- A display console swivels on an upright post and must stay where it is put. This piece is pressed on the post to hold it by friction.
- Post: brushed stainless tube, 60 mm across, which must not be scratched.
- Housing: a ring round the post, its wall 18.8 mm thick, with an M8 thread right through towards the post's axis.
- An M8 × 12 set screw pushes from outside and must end below the ring's surface.
- Hold: a 5 N touch on the display, 470 mm from the axis. A pull at the handle must still turn the console.
- The screw is adjusted perhaps once a year.
- Indoors; 20 a year.

A steel screw on the tube would score it, so a soft plug goes between them. Acetal is hard enough not to squeeze out under the screw and leaves brushed steel unmarked.

The plug enters through the M8 thread, whose core is about 6.65 mm, so it is turned to 6.5 mm. At 4 mm long, with the 12 mm screw behind it, it leaves the screw nearly 3 mm below the surface.

The touch makes 2.35 N m, or 78 N of friction at the post's 30 mm radius. Plug and opposite wall share it, so at a friction of 0.2 the screw must press with about 200 N. That is about 8 MPa under the screw's flat point, which is 5.5 mm across. Against the round post the flat end touches only along a strip about 1.2 mm wide, where the pressure peaks at about 32 MPa. Acetal yields at about 65 MPa, so it bears both.

The end is left flat. The post's curve is only 0.18 mm deep over 6.5 mm, and the strip that touches carries the load, so the plug needs no shaped face and cannot be fitted wrongly. The strip creeps wider at first, and the screw loses force as it does, so the screw must be tightened again after the first few days.

The part in CadQuery (millimetres):

```python
"""Brake pad."""

import cadquery as cq

BRAKE_PAD = (6.5, 4)

result = cq.Workplane("XY").circle(BRAKE_PAD[0] / 2).extrude(BRAKE_PAD[1])
```
